Bolted to a steel floor, this support carries the motor and one end of the drum in a vehicle winch used in rain and mud; 3,000 are needed a year. From the drum's axis, with z toward the motor, it seats a 66 mm bush at z = 16 to 37 with a 74 mm lip in front, a 114 mm motor with 66 mm pilot at z = 41 (two M6 bolts at 45 mm radius, 75° and 255°), two tie bars at z = 11 (M6, 90 mm radius, 45° and 135°), and the floor 94 mm below (two M10 bolts, 114.3 mm apart, z = 12, turned from below). A 151 mm drum flange turns at z = -1.8 to 6.2, a rope clamp behind it sweeps radii 41 to 72 mm up to z = 18.6, and the bush takes 18.9 kN forward.

The flange and clamp need a hollow and the bush needs a stiff hub, so the shape is a ribbed cup, open toward the drum. I cast it in A356 in a gravity die, which allows heat treatment, with 1 to 2° of draft and a 5 mm web.

The cup, 77 mm in radius at its mouth, clears the flange by 1.3 mm. The hub stays within about 39 mm and the ribs start at z = 22, so the clamp passes both. Bore, hub face and soles carry stock and are machined.

The load tips the support with 18.9 x 94 = 1,777 N m, which puts 15.5 kN on the rear foot bolt. The foot under its washer is 9 mm thick. Above it, a drafted pocket 17.4 mm wide at the mouth stops an M10 nut from turning, so the bolts need one spanner. Two ears, 11 mm thick and blended into the crown, take the tie bars.

CAD program (FreeCAD, mm):

```python
"""Motor support."""

from math import copysign, cos, degrees, pi, radians, sin, sqrt, tan

import FreeCAD as App
import Part
from FreeCAD import Vector

CLEAR = {3: 3.4, 5: 5.5, 6: 6.6, 8: 8.5, 10: 11}  # clearance holes
DRAFT = 1
FOOT_X, FOOT_Y = 90, 114.3 / 2
AXIS_H, SUPPORT_AT, SUPPORT_T, SUPPORT_R, RECESS_R, WEB = 94, 78, 35, 80, 77, 5
FOOT_OUT, FOOT_IN, FOOT_T, FLARE_H, FLARE, ARCH_H = 85, 42, 9, 28, 4, 13
POCKET_W, POCKET_TOP, POCKET_DEEP, WASHER_SEAT_W = 17.4, 26, 25, 21
TIE_R, EAR_R, EAR_T, BLEND_R = 90, 8, 11, 12
TIE_Y = TIE_R * cos(pi / 4)
SEAT_D, HUB_R, HUB_Z, RIB, HOLLOW_R, ANCHOR_ROOM = 66, 39, 16, 4, 49.5, 22
STOCK, SEAT_CUTTER = 0.8, 6
MOTOR_D = 114
MOTOR_SEAT = 6
MOTOR_BOLT_R = 45
MOTOR_BOLT_ANGLE = 75

ORIGIN, X, Z = Vector(0, 0, 0), Vector(1, 0, 0), Vector(0, 0, 1)


def outline(*corners):
    """Edges of a closed counterclockwise outline through (x, y) corners.

    A corner (x, y, radius) is reached by an arc, which bulges outward if radius < 0.
    """
    edges = []
    for (x0, y0, *_), (x, y, *radius) in zip(corners[-1:] + corners[:-1], corners):
        start, end = Vector(x0, y0, 0), Vector(x, y, 0)
        if radius:
            r, chord = radius[0], end - start
            sagitta = abs(r) - sqrt(max(r**2 - (chord.Length / 2) ** 2, 0))
            middle = (start + end) * 0.5 + Z.cross(chord).normalize() * copysign(sagitta, r)
            edges.append(Part.Arc(start, middle, end).toShape())
        else:
            edges.append(Part.LineSegment(start, end).toShape())
    return edges


def drafted(edges, height):
    """A prism on an outline, drafted all round; its inner corners open into cones."""
    up, inset = Vector(0, 0, height), height * tan(radians(DRAFT))
    waste = []
    for before, edge in zip(edges[-1:] + edges[:-1], edges):
        start = edge.valueAt(edge.FirstParameter)
        old = Z.cross(before.tangentAt(before.LastParameter))
        new = Z.cross(edge.tangentAt(edge.FirstParameter))
        wedge = Part.Face(Part.makePolygon([start, start + up, start + up + new * inset, start]))
        if isinstance(edge.Curve, Part.Circle):
            sweep = degrees(edge.LastParameter - edge.FirstParameter)
            waste.append(wedge.revolve(edge.Curve.Center, edge.Curve.Axis, sweep))
        else:
            waste.append(wedge.extrude(edge.valueAt(edge.LastParameter) - start))
        if old.cross(new).z < -1e-6:  # inner corner
            waste.append(wedge.revolve(start, Z, degrees(old.getAngle(new))))
    return Part.Face(Part.Wire(edges)).extrude(up).cut(waste)


def turned(*profile):
    """A solid of revolution about z, from (radius, z) corners; its seam lies in line with a rib."""
    points = [Vector(r, 0, z) for r, z in profile]
    face = Part.Face(Part.makePolygon(points + points[:1]))
    return face.revolve(ORIGIN, Z, 360).rotated(ORIGIN, Z, MOTOR_BOLT_ANGLE)


def polygon(points, z):
    """A closed wire at height z."""
    return Part.makePolygon([Vector(x, y, z) for x, y in [*points, points[0]]])


FOOT = [(x, y - AXIS_H) for x, y in ((FOOT_IN, 5), (FOOT_IN, -2 * STOCK), (FOOT_OUT - 3, -2 * STOCK), (FOOT_OUT, 3), (FOOT_OUT, FOOT_T), (SUPPORT_R, FLARE_H))]


def support_outline():
    side = [(25, ARCH_H - AXIS_H), *FOOT]
    return outline(
        (SUPPORT_R, 0),
        (-SUPPORT_R, 0, -SUPPORT_R),
        *[(-x, y) for x, y in side[::-1]],
        *side,
    )


def nut_pockets():
    """The foot pockets, from the tip of the flare; their walls hold an M10 nut's flats."""
    floor = FOOT_T + 1.5 * STOCK - AXIS_H
    top = POCKET_TOP - AXIS_H
    r = 1.5
    pockets = []
    for x in (-FOOT_Y, FOOT_Y):
        left, right = x - POCKET_W / 2, x + POCKET_W / 2
        mouth = outline(
            (left + r, floor, -r),
            (right - r, floor),
            (right, floor + r, -r),
            (right, top - r),
            (right - r, top, -r),
            (left + r, top),
            (left, top - r, -r),
            (left, floor + r),
        )
        pockets.append(drafted(mouth, POCKET_DEEP + FLARE).translated(Vector(0, 0, -FLARE)))
    return pockets


def boss(d, z, to):
    """A drafted boss whose free end lies at z."""
    return turned((0, z), (d / 2, z), (d / 2 + abs(to - z) * tan(radians(2 * DRAFT)), to), (0, to))


def rib(inner, outer, z, to, width):
    """A drafted rib along x whose free end lies at z."""
    length, spread = outer - inner + 3, 2 * (to - z) * tan(radians(2 * DRAFT))
    middle = (inner + outer) / 2
    sections = []
    for level, extra in ((z, 0), (to, spread)):
        x, y = (length + extra) / 2, (width + extra) / 2
        sections.append(polygon([(middle - x, -y), (middle + x, -y), (middle + x, y), (middle - x, y)], level))
    return Part.makeLoft(sections, True, True)


def ears():
    """Both ears for the tie bars, blended into the crown."""
    crown = SUPPORT_R - 0.3
    inner, outer = 3 * EAR_R, TIE_Y + EAR_R
    rim = sqrt(crown**2 - inner**2)
    # centre of the blend above the ear, and where it meets the crown
    blend_y = outer + BLEND_R
    blend_x = sqrt((crown + BLEND_R) ** 2 - blend_y**2)
    meet_x, meet_y = (c * crown / (crown + BLEND_R) for c in (blend_x, blend_y))
    ear = drafted(
        outline(
            (inner, inner),
            (rim, inner),
            (meet_y, meet_x, -crown),
            (outer, blend_x, BLEND_R),
            (outer, TIE_Y),
            (TIE_Y, outer, -EAR_R),
            (blend_x, outer),
            (meet_x, meet_y, BLEND_R),
            (inner, rim, -crown),
        ),
        EAR_T,
    )
    return [ear, ear.mirror(ORIGIN, X)]


def support_casting():
    """The support as cast: a ribbed cup round a bearing hub, open toward the drum."""
    floor, top = SUPPORT_T - WEB, SUPPORT_T + MOTOR_SEAT
    heel = [*FOOT[1:], (FOOT_IN, FLARE_H - AXIS_H - 2)]
    toe = [(x, y - AXIS_H) for x, y in ((FOOT_IN + 1, -STOCK), (FOOT_OUT - 3.5, -STOCK), (FOOT_OUT - 1, 3), (FOOT_OUT - 1, FOOT_T - 1), (FOOT_OUT - 1.3, FOOT_T), (FOOT_IN + 1, FOOT_T))]
    flare = Part.makeLoft([polygon(toe, -FLARE), polygon(heel, 0)], True, True)
    motor_seat = Part.makeCone(MOTOR_D / 2, MOTOR_D / 2 - MOTOR_SEAT * tan(radians(DRAFT)), MOTOR_SEAT, Vector(0, 0, SUPPORT_T))
    support = drafted(support_outline(), SUPPORT_T).multiFuse([*ears(), flare, flare.mirror(ORIGIN, X), motor_seat])
    support = support.cut(turned((0, 0), (RECESS_R, 0), (RECESS_R - 1, floor - 2), (RECESS_R - 3, floor), (HOLLOW_R, floor), (HOLLOW_R - 0.5, top - WEB), (0, top - WEB)))
    inside = [boss(2 * HUB_R, HUB_Z - STOCK, top - 1)]
    for inner, outer, to, width in ((HUB_R, RECESS_R - 0.5, floor + 1, RIB), (HUB_R, HOLLOW_R, top - 1, 3 * RIB)):  # ribs and screw pads
        spoke = rib(inner, outer, ANCHOR_ROOM, to, width)
        for i in range(6):
            inside.append(spoke.rotated(ORIGIN, Z, MOTOR_BOLT_ANGLE + 60 * i))
    support = support.multiFuse(inside).removeSplitter()
    return support.cut(boss(SEAT_D - 4, top, HUB_Z - 1)).cut(nut_pockets())


def hole(d, x, y):
    """A drill along z, longer than the support is thick."""
    return Part.makeCylinder(d / 2, 2 * SUPPORT_T, Vector(x, y, -1))


def machined_support():
    hub_face = Part.makeCylinder(HUB_R + 1, HUB_Z)
    soles = Part.makeBox(4 * FOOT_OUT, 10, 4 * SUPPORT_T, Vector(-2 * FOOT_OUT, -AXIS_H - 10, -2 * SUPPORT_T))
    washer_slots, foot_holes = [], []
    for x in (-FOOT_Y, FOOT_Y):
        # as high as the cutter
        left, right, r = x - WASHER_SEAT_W / 2, x + WASHER_SEAT_W / 2, SEAT_CUTTER / 2
        low, high = FOOT_T - AXIS_H, FOOT_T + SEAT_CUTTER - AXIS_H
        slot = Part.Face(Part.Wire(outline((left, low, -r), (right, low), (right, high, -r), (left, high))))
        slot.translate(Vector(0, 0, POCKET_DEEP - 1))
        washer_slots.append(slot.extrude(Vector(0, 0, -POCKET_DEEP - FLARE)))
        foot_holes.append(Part.makeCylinder(CLEAR[10] / 2, FOOT_T + 1, Vector(x, -AXIS_H, FOOT_X - SUPPORT_AT), Vector(0, 1, 0)))
    return (
        support_casting()
        .cut(hub_face)
        .cut(soles)
        .cut(washer_slots)
        .cut(foot_holes)
        .cut(hole(SEAT_D, 0, 0))
        .cut([hole(CLEAR[6], x, TIE_Y) for x in (-TIE_Y, TIE_Y)])
    )


motor_holes = [
    hole(6, MOTOR_BOLT_R * cos(radians(angle)), MOTOR_BOLT_R * sin(radians(angle)))
    for angle in (MOTOR_BOLT_ANGLE, MOTOR_BOLT_ANGLE + 180)
]
result = machined_support().cut(motor_holes).removeSplitter()
Part.show(result)
```
